- Keeps splashes out of the joint between a mains switch box and the painted steel wall of a parts washer's tub.
- Datum: the centre of the box's open back.
- The box's flange is 118 x 88 mm with 16 mm corners. Its opening is 78.2 x 70.2 mm with 7 mm corners, rounded out to the flange by a 3 mm radius, and wiring passes through it.
- Two studs stand level with the centre, 49 mm to each side. On each, a washer of 12 mm diameter and 1.6 mm thickness lies between wall and flange and sets the gap.
- The flange is thin sheet, held only at these two studs, so the seal must close under a light, even pressure.
- Water-based, mildly alkaline cleaner; 5 to 40 °C. The box comes off for repairs.
- One per washer, 4,000 washers a year.

With the gap fixed at 1.6 mm, the free choices are what fills it and how thick that is at rest.

I use closed-cell sponge, 2.4 mm thick. The washers stop the squeeze at a third, enough to follow paint and slightly uneven sheet. Sponge gives way easily, so the thin flange isn't bowed between its two studs, as it could be over solid rubber. Closed cells don't soak up cleaner.

The outline follows the flange, and the window is 78 x 70 mm, so the ring is 20 mm wide at the sides and 9 mm above and below, where 6 mm bears on flat sheet. The holes are 12.4 mm, which lets the washers lie inside the sponge and bear directly on wall and flange. Outside each hole 3.8 mm of sponge remains, so the seal runs unbroken round the edge.

It is a flat outline, cut in one stroke with a steel-rule die, a cheap tool for 4,000 a year.

The model, in build123d:

```python
"""Box gasket."""

from build123d import *

BOX_L = 80
BOX_H = 72
BOX_CORNER = 8
BOX_STUD, BOX_FLANGE = 49, (118, 88)
GASKET_T, GASKET_HOLE = 2.4, 12.4  # a washer in each hole stops the squeeze at a third
GASKET, GASKET_WINDOW = (*BOX_FLANGE, 2 * BOX_CORNER), (BOX_L - 2, BOX_H - 2, BOX_CORNER - 1)
SIDES = (-1, 1)

with BuildPart() as gasket:
    with BuildSketch():
        RectangleRounded(*GASKET)
        RectangleRounded(*GASKET_WINDOW, mode=Mode.SUBTRACT)
        with Locations([(s * BOX_STUD, 0) for s in SIDES]):
            Circle(GASKET_HOLE / 2, mode=Mode.SUBTRACT)
    extrude(amount=GASKET_T)

result = gasket.part
```
